Needed: the wheel body for a small floor toy, 120,000 a year, two on each axle. Distances run outward along the axle from the outer face of its bearing.
- Axle: 2 mm steel, knurled, ending at 6.85 mm. The wheel must turn with it, and its inner face keeps the axle from sliding.
- Tyre: soft rubber, 3 mm wide, 14.04 mm bore, 18 mm outside when fitted. It goes on by hand.
- The rim and tyre pass through a slot in a cover that runs from 0.1 to 4.9 mm.
- A wall crosses the axle's line at 8 mm.
- Load: about 1 N of weight and 7 mN·m when the tyre slips; up to 80 mN·m if a child holds this wheel.

Both wheels must stay fast on the axle, so grip on the shaft comes first. The hub is 7 mm long, which takes in the axle's end and still clears the wall. Its bore is 1.95 mm for the first 3.5 mm and then opens slightly, so the tight part is short enough to press by hand and the mould's pin comes out easily.

Polypropylene gives a little over the knurl where a brittle plastic might split, and it is cheap.

The rim is 14.4 mm, which stretches the tyre by 0.36 mm. A flange on the outside stops the tyre there, and a bevel on the inner edge lets it slide on. Toward the bearing only the stretch holds it. A 1.3 mm web joins rim and hub, and the whole rim ends at 4.5 mm, inside the slot.

The part in FreeCAD (millimetres):

```python
"""Driven wheel. A dished wheel with a flange for the tyre; one is pressed on each end of the axle.
z points outward along the axle; z = 0 is the hub's inner face, which runs 0.2 mm clear of the bearing."""

import math
import FreeCAD as App
import Part
from FreeCAD import Vector

RIB_DRAFT = 0.6
PRESSED = 1.95
RIM_D = 14.4
WHEEL_W = 4
WHEEL_HUB = 7


def tan(degrees):
    return math.tan(math.radians(degrees))


def turned(profile):
    """A solid of revolution about the z axis, from (radius, height) corners."""
    points = [Vector(r, 0, h) for r, h in profile]
    face = Part.Face(Part.makePolygon(points + points[:1]))
    return face.revolve(Vector(0, 0, 0), Vector(0, 0, 1), 360)


def bore(diameter, length, land):
    """A bore with a lead-in at both ends; beyond its land it has draft."""
    r = diameter / 2
    return turned([(0, 0), (r + 0.2, 0), (r, 0.3), (r, land), (r + (length - land) * tan(RIB_DRAFT), length - 0.3),
                   (r + 0.2, length), (0, length)])


r = RIM_D / 2
wheel = turned([(0, 0), (2.2, 0), (2.3, 0.3), (r - 0.3, 0.3), (r, 0.6), (r, WHEEL_W - 0.6), (r + 0.55, WHEEL_W - 0.6),
                (r + 0.6, WHEEL_W + 0.3), (r - 1.2, WHEEL_W + 0.3), (r - 1.3, 1.6),
                (2.2, 1.6), (2.1, WHEEL_HUB), (0, WHEEL_HUB)])

result = wheel.cut(bore(PRESSED, WHEEL_HUB, land=3.5))
Part.show(result)
```
